Close the rear of a robot joint's housing against dust and splashes, and draw heat from its power stage. z runs rearward, x points to the cable side. The housing ends at z 56: 58 mm outside, 53 mm bore, with a 54.55 mm recess 1.3 mm deep for a 53 x 1 mm O-ring. Beside it a cable block, 34 mm wide and reaching x 35, also ends at z 56 and needs a lid; it has M2 threads at x 30.5, y ±14. Four brass pillars with M2.5 threads end at z 55.6 on a 44 mm circle from 45°; they bear 0.15 N m of tightening. Six transistors, about 1 W at peak, form a row 3.3 x 23.8 mm centred on x -4.6, y -3, tops at z 48.6. Their 2 mm pad wants pressing to 1.55 mm. A capacitor at x 2.9, y 14.4 ends near z 55.5 and needs 2 mm to vent. Nothing may pass z 70. We build 500 a year.

Heat and closure both suit one solid piece, so it is milled from 6061 plate and black anodised. It is 3 mm thick, and its outline follows the barrel and runs out into a lug over the cable block.

A pedestal of 5 x 25 mm covers the whole row of transistors. It reaches down to z 50.15, which leaves the pad its 1.55 mm.

A spigot of 52.94 mm enters the bore. It leaves the O-ring a gap of (54.55 - 52.94) / 2 = 0.8 mm, so the 1 mm cord is squeezed by a fifth. The cover seats on the housing's rim. The pillars end 0.4 mm short, so their screws draw it down without pressing on the boards.

The O-ring does not guard these four screws. Their 2.7 mm holes open into the housing inside it, and through the 0.4 mm gap water can pass even if the threads are filled with threadlocker. So these four screws go in with an unbroken ring of silicone sealant under their heads, which shuts each hole at its countersink. It is a neutral one of the alkoxy kind, since the acid from the common kind would attack the boards' copper, and the oxime from many other neutral ones can do so too. It must set before the joint meets water, and the countersinks are cleaned and sealed afresh each time the cover has been off.

A 12 mm recess, 1.5 mm deep, gives the capacitor its room and leaves 1.5 mm of metal. All six screws are countersunk, so nothing stands behind z 59.

CAD program (CadQuery, mm):

```python
"""Rear cover."""

import cadquery as cq

EDGE = 0.5
LEAD = 0.3
SPIGOT_PLAY = 0.03
CLEAR_M25 = 2.7
CLEAR_M2 = 2.2
SINK_M25, SINK_M2 = 5.6, 4.5  # countersinks of ISO 10642
BODY_D = 58
BODY_END = 56
BAY_D = 53
PLATE_BACK = 40
POST_PCD = 44
POST_ANGLE = 45
POST_L = 5
ENCODER_BOARD_T = 1
BOARD_T = 1.6
ENCODER_TOP = PLATE_BACK + ENCODER_BOARD_T
DRIVE_Z = ENCODER_TOP + POST_L
DRIVE_TOP = DRIVE_Z + BOARD_T
FET_H = 1
BRIDGE_X = -4.6
BRIDGE_Y = -3
PAD_W, PAD_L, PAD_T, PAD_SQUEEZE = 5, 25, 2, 0.45
BULK_AT, VENT_ROOM_D, VENT_ROOM_DEPTH = (2.9, 14.4), 12, 1.5  # the bulk capacitor, and the cover's recess over its vent
BLOCK_W = 34
BLOCK_OUT = 35
BLOCK_R = 3
COVER_BACK = 59
BLOCK_SCREWS = [(30.5, 14), (30.5, -14)]
COVER_SPIGOT_L, COVER_BORE, PEDESTAL_R = 2.5, 50, 1
PEDESTAL_Z = DRIVE_TOP + FET_H + PAD_T - PAD_SQUEEZE

base = cq.Workplane("XY", origin=(0, 0, BODY_END))

block = base.box(BLOCK_OUT, BLOCK_W, COVER_BACK - BODY_END, centered=(False, True, False))
cover = (
    base.circle(BODY_D / 2)
    .extrude(COVER_BACK - BODY_END)
    .union(block)
    .edges("|Z")
    .fillet(BLOCK_R)
    .faces(">Z")
    .edges()
    .chamfer(EDGE)
    .faces("<Z")
    .edges()
    .chamfer(LEAD)
)

spigot = BAY_D - 2 * SPIGOT_PLAY
ring = (
    base.circle(spigot / 2)
    .circle(COVER_BORE / 2)
    .extrude(-COVER_SPIGOT_L)
    .faces("<Z")
    .edges(cq.selectors.RadiusNthSelector(-1))
    .chamfer(LEAD)
)

# The pedestal takes the MOSFETs' heat
pedestal = (
    base.center(BRIDGE_X, BRIDGE_Y)
    .rect(PAD_W, PAD_L)
    .extrude(PEDESTAL_Z - BODY_END)
    .edges("|Z")
    .fillet(PEDESTAL_R)
)

# The recess leaves the bulk capacitor room to vent
vent_room = base.center(*BULK_AT).circle(VENT_ROOM_D / 2).extrude(VENT_ROOM_DEPTH)

cover = cover.union(ring).union(pedestal).cut(vent_room)

# The holes over the posts open inside the O-ring: their screws' heads are bedded in silicone sealant
result = (
    cover.faces(">Z")
    .workplane(origin=(0, 0, 0))
    .polarArray(POST_PCD / 2, POST_ANGLE, 360, 4)
    .cskHole(CLEAR_M25, SINK_M25, 90)
    .pushPoints(BLOCK_SCREWS)
    .cskHole(CLEAR_M2, SINK_M2, 90)
)
```
